Design the cover over a truck's battery bay, between the hood and the mast.

The datum is the middle of the rear support's top edge; forward is toward the hood.
- The rear support has two M5 threads, ±60 mm across, at height 0.
- Two front supports stand 248 to 258 mm forward, 220 to 290 mm out on each side, 108 mm high.
- The hood's edge is 338 mm forward. Side covers stand at ±370 mm, and their tops fall from 111 mm high at the hood to 84 mm near the mast. The mast is 43 mm behind, and the cables and clips on it 32 mm.
- Two posts stand over the front corners, 269 to 319 mm forward and from 320 mm out. They begin 118 mm high.
- Behind the front supports, battery and cables stay below −11 mm. Ahead of them, controllers and their plate reach up to 68 mm, and one cable at the hood's edge, 205 mm out, up to 95 mm.

Staff lift it off by hand between the posts. They'd like somewhere to stand a cup with a 40 mm foot. Indoors; 100 a year, with little money for tooling.

A large, light cover at 100 a year suits vacuum forming: one simple tool and 4 mm ABS sheet.

The lid is 365 × 734 mm, with 2 mm to the hood and 3 mm to each side cover. The front supports stand 108 mm above the rear one. The middle therefore runs level from the hood, then falls in a smooth slope to a trough that is screwed down through two 5.5 mm holes. The side rims stay high, to meet the side covers; near the mast they stand 20 mm above them. The slope and rims also stiffen the sheet.

After forming, both front corners are notched on the router. The notches clear the posts by 6 mm along the truck and 4 mm across, so the lid can swing up between them.

A shallow tray in the level part holds a round well for the cup, 60 mm wide at the top and 44 at the bottom. The taper lets it leave the tool. Its underside is 74 mm high, 6 mm above the controllers' plate.

The model, in FreeCAD:

```python
"""Battery lid. The datum, the middle of the rear support's top edge, is at (-242, 0, 820); forward is -x."""

import math
import FreeCAD as App
import Part
from FreeCAD import Vector


def oblong(u0, u1, v0, v1, radius, z):
    """The wire of a rectangle with rounded corners, at height z."""
    centres = [(u0 + radius, v0 + radius, 180), (u1 - radius, v0 + radius, 270), (u1 - radius, v1 - radius, 0), (u0 + radius, v1 - radius, 90)]
    runs = []
    for u, v, start in centres:
        angles = [math.radians(start + turn) for turn in (0, 45, 90)]
        runs.append([Vector(u + radius * math.cos(a), v + radius * math.sin(a), z) for a in angles])
    edges = []
    for run, following in zip(runs, runs[1:] + runs[:1]):
        edges.append(Part.Arc(*run).toShape())
        edges.append(Part.LineSegment(run[-1], following[0]).toShape())
    return Part.Wire(edges)


def smooth(rows, s):
    """The row at s, on curves that pass through the given rows and never overshoot them."""
    k = min(max(sum(r[0] <= s for r in rows) - 1, 0), len(rows) - 2)
    rates = [[(v - u) / (b[0] - a[0]) for u, v in zip(a, b)] for a, b in zip(rows, rows[1:])]
    slopes = [rates[0], *([2 * p * q / (p + q) if p * q > 0 else 0 for p, q in zip(a, b)] for a, b in zip(rates, rates[1:])), rates[-1]]
    h = rows[k + 1][0] - rows[k][0]
    t = (s - rows[k][0]) / h
    return [(1 + 2 * t) * (1 - t) ** 2 * a + t * (1 - t) ** 2 * h * p + t * t * (3 - 2 * t) * b + t * t * (t - 1) * h * q for a, b, p, q in zip(rows[k], rows[k + 1], slopes[k], slopes[k + 1])]


def steps(start, end, count):
    return [start + (end - start) * i / count for i in range(count + 1)]


def flowing(corners):
    """Points along a line of corners (u, v, blend), each with its left-hand normal: four to each straight, and four to each blend."""
    points, out = [Vector(c[0], c[1], 0) for c in corners], []
    last = points[0]
    for i, (before, p) in enumerate(zip(points, points[1:]), 1):
        way = (p - before).normalize()
        a = p - way * corners[i][2] if i < len(points) - 1 else p
        out += [(last + (a - last) * t, way) for t in steps(0, 1, 4)[:-1]]
        if i == len(points) - 1:
            out.append((p, way))
        else:
            last = p + (points[i + 1] - p).normalize() * corners[i][2]
            out += [(a * (1 - t) ** 2 + p * (2 * t * (1 - t)) + last * t * t, ((p - a) * (1 - t) + (last - p) * t).normalize()) for t in steps(0, 1, 4)[:-1]]
    return [(p, Vector(-way.y, way.x, 0)) for p, way in out]


def draped(stations, line, wall, behind):
    """The solid under a formed skin, wall below its surface. line(s) gives the skin's corners at station s, the solid lying to their left; behind closes each section."""
    def sunk(s):
        out = []
        for (a, _), (p, left), (b, _) in zip(*(flowing(line(s + ds)) for ds in (-0.5, 0, 0.5))):
            slope = (b - a).dot(left)
            q = p + left * (wall / math.hypot(1, slope))
            out.append((s - wall * slope / math.hypot(1, slope), q.x, q.y))
        return out

    wires = []
    for s in stations:
        points = [Vector(*smooth(track, s)) for track in zip(*(sunk(s + ds) for ds in steps(-wall - 1, wall + 1, 6)))]
        rest = [points[-1], *[Vector(s, *c) for c in behind], points[0]]
        edges = []
        for i in range(0, len(points) - 1, 4):
            curve = Part.BSplineCurve()
            curve.interpolate(Points=points[i:i + 5], Parameters=[0.0, 1.0, 2.0, 3.0, 4.0])
            edges.append(curve.toShape())
        edges += [Part.LineSegment(a, b).toShape() for a, b in zip(rest, rest[1:])]
        wires.append(Part.Wire(edges))
    return Part.makeLoft(wires, True, False, False, 8)


def recessed(body, recess, radius):
    """The body with a recess sunk into it, and the rim rounded."""
    sunk, skin = body.cut(recess), body.Shells[0]
    rim = []
    for e in sunk.Edges:
        middle = Part.Vertex(e.valueAt(e.getParameterByLength(e.Length / 2)))
        if middle.distToShape(recess)[0] < 0.01 and middle.distToShape(skin)[0] < 0.01:
            rim.append(e)
    return sunk.makeFillet(radius, rim)


CLEAR = {3: 3.4, 4: 4.5, 5: 5.5, 6: 6.6, 8: 9, 10: 11, 12: 13.5, 16: 17.5}
GROOVE = 74
OUTER_T = 20
OUTER_X = -139
OUTER_BACK = OUTER_X - GROOVE / 2 - OUTER_T
TIE_T = 40
REAR_X = OUTER_BACK - TIE_T
REAR_T = 12
LID_SCREWS = [(REAR_X - REAR_T / 2, y) for y in (-60, 60)]
HOOD_BACK = -580
HOOD_TOP = 936
LID_BACK, LID_Y, LID_WALL, DECK_TOP, TROUGH_Z = -213, 367, 4, 932, 824
LID_ROWS = [(-600, 933, DECK_TOP), (-480, 933, DECK_TOP), (-452, 933, 931), (-432, 933, 915), (-400, 933, 862), (-365, 933, 832), (-310, 932, TROUGH_Z), (-235, 927, TROUGH_Z), (-212, 924, TROUGH_Z), (-192, 916, TROUGH_Z)]
LID_NOTCH = (-505, 316, 8)  # x, y and radius: it swings up between the gantry's posts
CUP_AT, CUP_D, CUP_DEPTH, TRAY = (-519, -38), 60, 34, (-562, -476, -160, 30, 26)


def lid_line(x):
    _, rim, middle = smooth(LID_ROWS, x)
    half = [(LID_Y + 10, rim - 24), (LID_Y - 8, rim, 12), (302, rim, 14), (210, middle, 24)]
    return half + [(-c[0], *c[1:]) for c in half[::-1]]


def tray_outline(grow, z):
    x0, x1, y0, y1, radius = TRAY
    return oblong(x0 - grow, x1 + grow, y0 - grow, y1 + grow, radius + grow, z)


def lid_body(wall):
    body = draped(steps(HOOD_BACK - 6, LID_BACK + 8, 36), lid_line, wall, [(-LID_Y - 20 - wall, TROUGH_Z - 30 - wall), (LID_Y + 20 + wall, TROUGH_Z - 30 - wall)])
    tray = Part.makeLoft([tray_outline(6 + 1.41 * wall, DECK_TOP + 6), tray_outline(-6 + 0.41 * wall, DECK_TOP - 6 - wall)], True, True)
    body = recessed(body, tray, 12 - wall)
    cup = Part.makeCone(CUP_D / 2 - 8 + 0.75 * wall, CUP_D / 2 + 1.04 * wall, CUP_DEPTH + wall - 5, Vector(*CUP_AT, DECK_TOP - CUP_DEPTH - wall))
    return recessed(body, cup, 7 - wall)


lid = lid_body(0).common(Part.makeBox(LID_BACK - HOOD_BACK - 2, 2 * LID_Y, HOOD_TOP - TROUGH_Z + 40, Vector(HOOD_BACK + 2, -LID_Y, TROUGH_Z - 20)))
lid = lid.cut(lid_body(LID_WALL))
for x, y in LID_SCREWS:
    lid = lid.cut(Part.makeCylinder(CLEAR[5] / 2, 15, Vector(x, y, TROUGH_Z - 10)))
for y0, y1 in ((-LID_Y - 20, -LID_NOTCH[1]), (LID_NOTCH[1], LID_Y + 20)):
    notch = Part.Face(oblong(HOOD_BACK - 20, LID_NOTCH[0], y0, y1, LID_NOTCH[2], TROUGH_Z))
    lid = lid.cut(notch.extrude(Vector(0, 0, HOOD_TOP + 20 - TROUGH_Z)))

result = lid
Part.show(result)
```
